A small frame beside a roller line carries a stack of card pads, and a head that slides out over the line. This part is the frame's foot on one side and runs at right angles to the line. Distances are from the front face of the front leg.

- Two legs, 50.8 mm square, are welded on top at 25.4 and 411.4 mm.
- The head's outermost position is at 744.4 mm, over the middle of the line.
- M16 levelling feet screw into welded pads below. Their studs rise 23 mm above this part's underside.
- The underside is 92 mm above the floor, and the legs begin at 142.8 mm.
- The heavier leg brings down 600 N.
- 60 a year.

Because the head works 333 mm beyond the rear leg, a foot under that leg would leave the head working outside the frame's feet. I run the base on beneath the rollers and put the second levelling foot at 744.4 mm, directly under the head's outermost position. The first stands under the front leg.

Square steel tube of 50.8 x 3 mm fills the height between pads and legs exactly and matches the legs' width for welding. With 600 N on the rear leg, between feet 719 mm apart, it sees about 13 MPa.

The tube is sawn to 771.4 mm, just past the rear pad. Two 17.5 mm holes, drilled in a jig through the lower wall only, let the foot studs rise into the hollow. It is powder coated with the frame.

The model, in build123d:

```python
"""Station base."""

import math
from build123d import *

WALL = 3  # of frame tubes
CLEAR = {3: 3.4, 4: 4.5, 5: 5.5, 6: 6.6, 8: 9.0, 10: 11.0, 12: 13.5, 16: 17.5, 20: 22.0}
X, Y, Z = Vector(1, 0, 0), Vector(0, 1, 0), Vector(0, 0, 1)
LINE_Y = -247
TUBE = 50.8
STATION_LEG_YS = (-966, -580)
STATION_FRONT = STATION_LEG_YS[0] - TUBE / 2
STATION_BASE_END = -220
STATION_FEET_YS = (STATION_LEG_YS[0], LINE_Y)


def outline(corners):
    """A face through corners (x, y) or (x, y, radius)."""
    points, runs = [Vector(c[0], c[1]) for c in corners], []
    for k, corner in enumerate(corners):
        here = points[k]
        back, on = (points[k - 1] - here).normalized(), (points[(k + 1) % len(points)] - here).normalized()
        radius = corner[2] if len(corner) > 2 else 0
        half = math.radians(back.get_angle(on)) / 2
        reach = radius / math.tan(half) if radius else 0
        crown = here + (back + on).normalized() * (radius / math.sin(half) - radius) if radius else None
        runs.append((here + back * reach, crown, here + on * reach))
    edges = []
    for (start, crown, end), following in zip(runs, runs[1:] + runs[:1]):
        if crown is not None:
            edges.append(Edge.make_three_point_arc(start, crown, end))
        if (following[0] - end).length > 1e-6:
            edges.append(Edge.make_line(end, following[0]))
    face = Face(Wire(edges))
    return face if face.normal_at().Z > 0 else -face


def oblong(w, h, radius=0, at=(0, 0)):
    return outline([(at[0] + i * w / 2, at[1] + j * h / 2, radius) for i, j in ((-1, -1), (1, -1), (1, 1), (-1, 1))])


def box_section(w, h, wall):
    return Face(oblong(w, h, 2 * wall).outer_wire(), [oblong(w - 2 * wall, h - 2 * wall, wall).outer_wire()])


def boss(points, out, d, height, mode=Mode.ADD):
    with Locations(*[Plane(p, z_dir=out) for p in points]):
        Cylinder(d / 2, height, align=(Align.CENTER, Align.CENTER, Align.MIN), mode=mode)


def holes(points, out, d, depth):
    """Holes from points on a face that looks along out."""
    if points:
        boss(points, -out, d, depth, Mode.SUBTRACT)


def station_tube(plane, length):
    extrude(plane * box_section(TUBE, TUBE, WALL), length)


with BuildPart() as part:
    station_tube(Plane(Vector(), X, Y), STATION_BASE_END - STATION_FRONT)
    holes([(0, y - STATION_FRONT, -TUBE / 2) for y in STATION_FEET_YS], -Z, CLEAR[16], 2 * WALL)

result = part.part
```
